- Closes the open underside and back of a hollow carrying handle, where the fingers lie.
- Datum: midway between the two fixing screws, on the handle's lower rim; x rearward, z up.
- Screws: 2.9 mm, from below, at y = ±32. The handle's bosses end at z = 2.2.
- Handle hollow: at the middle its front wall is at x = -21.5 on the rim and leans back to x = -20.1 at z = 2.2.
- Rear wall of the handle: x = 6.6 to 9, with a window, open below, up to z = 21.3. It is 86 mm wide at the rim and narrows to 84.4 mm at its top.
- The hand opening below is at least 142 mm wide under the handle.
- Load from the fingers, near the middle: 150 N upward when the robot is lifted level; 135 N forward and 119 N upward when it hangs nose up, full of water.
- Sun, pool water, wet hands. 40,000 a year.

Fingers press straight on this piece, so it is a beam as well as a cover. Between the screws, 64 mm apart, 150 N at the middle gives 150 x 64 / 4 = 2,400 N mm. A flat 2.2 mm plate alone would be far too weak.

The rear window solves that. The plate carries an upright tongue that fills the window and reaches z = 21.1. At a mean thickness of about 2.2 mm, and with its lower edge rounded, it has a section modulus near 150 mm³, so it carries the load at about 16 MPa, well inside what ASA bears. Hanging nose up, 135 N forward bends its 2.6 mm root at about 13 MPa. If the piece bends 0.2 mm upward, the tongue's top also meets the window's edge.

The plate follows the handle's hollow and lies level with the rim, so the fingers meet no step, only the two screw heads and a groove along the front. The wall leans there and the plate's edge is upright, so the gap is 0.3 mm at the plate's top and 1.7 mm at the rim. The tongue has 1.2° of draft, so the piece leaves a simple mould. ASA stands up to the sun.

The fingers curl round the lower rear edge. Left square, it would dig into them at 150 N, so it has a radius of 2 mm. The tongue's top is 83.8 mm wide, which leaves 0.3 mm at each end; at 84.4 mm it would be exactly as wide as the window there, and could jam. The hand opening runs on past the fingers. A plate that stopped at y = ±66 to ±71.5 would leave a hole into the hollow at each end, which an 11 mm fingertip enters. So both ends carry on between the hollow's walls to y = ±85, and back to x = 19.5 there, and lap over the opening's edge.

CAD program (OpenSCAD, mm):

```openscad
// Handle grip. Closes the handle below and behind, where the fingers lie. The brief's datum is at (-15, 0, 178.4) here.

$fn = 96;
eps = 0.01;

WALL = 2.4;  // shells and covers
SMALL_CLEAR = 3.3;

PANEL_TO = 176;
HANDLE_TOP = 204.5;
HANDLE_Z = PANEL_TO + WALL;
GRIP_SCREWS = [[-15, -32], [-15, 32]];

PLATE = 2.2;
RIB_DRAFT = 1.2;
RIB_X = [-8.6, -6];
RIB_LENGTH = 84.6;
EDGE_RADIUS = 2;
ARC_STEPS = $fn / 6;

// A half outline, completed by its mirror image.
function both(half) = concat(
    half,
    [for (i = [len(half) - 1 : -1 : 0]) if (half[i].y != 0) [half[i].x, -half[i].y, half[i].z]]
);

function unit(v) = v / norm(v);
function turn(v, a) = [v.x * cos(a) - v.y * sin(a), v.x * sin(a) + v.y * cos(a)];

// The points of the arc that rounds corner p between the directions come and go.
function arc(p, come, go, radius) =
    let (
        bend = atan2(cross(come, go), come * go),
        start = p - come * radius * tan(abs(bend) / 2),
        spoke = sign(bend) * radius * [come.y, -come.x]
    )
    [for (i = [0 : ARC_STEPS]) start - spoke + turn(spoke, bend * i / ARC_STEPS)];

// A closed outline through corners [u, v, radius].
module outline(corners) {
    n = len(corners);
    points = [for (c = corners) [c.x, c.y]];
    polygon([
        for (i = [0 : n - 1])
            let (
                p = points[i],
                come = unit(p - points[(i + n - 1) % n]),
                go = unit(points[(i + 1) % n] - p),
                radius = corners[i].z
            )
            each (radius > 0 ? arc(p, come, go, radius) : [p])
    ]);
}

// The plate's ends lap over the edge of the hand opening
module plate() {
    translate([0, 0, HANDLE_Z])
        linear_extrude(PLATE)
            outline(both([
                [-35.3, 0, 300], [-32.3, 52.5, 31], [-8.7, 85, 2], [4.5, 85, 2],
                [4.5, 72.6, 2], [-9, 50.4, 10], [-9, 42.3, 0], [-6, 42.3, 0]
            ]));
}

module rib() {
    width = RIB_X[1] - RIB_X[0];
    height = HANDLE_TOP - 5 - (HANDLE_Z + PLATE);
    inset = height * tan(RIB_DRAFT);
    translate([(RIB_X[0] + RIB_X[1]) / 2, 0, HANDLE_Z + PLATE])
        linear_extrude(height, scale = [1 - 2 * inset / width, 1 - 2 * inset / RIB_LENGTH])
            square([width, RIB_LENGTH], center = true);
}

module edge_cutter() {
    translate([RIB_X[1] - EDGE_RADIUS, 0, HANDLE_Z + EDGE_RADIUS])
        rotate([90, 0, 0])
            linear_extrude(RIB_LENGTH + 2 * eps, center = true)
                difference() {
                    translate([0, -EDGE_RADIUS - eps])
                        square([EDGE_RADIUS + eps, EDGE_RADIUS + eps]);
                    circle(EDGE_RADIUS);
                }
}

difference() {
    union() {
        plate();
        rib();
    }
    edge_cutter();  // the fingers curl round this edge
    for (at = GRIP_SCREWS)
        translate([at.x, at.y, HANDLE_Z - eps])
            cylinder(d = SMALL_CLEAR, h = 3 + eps);
}
```
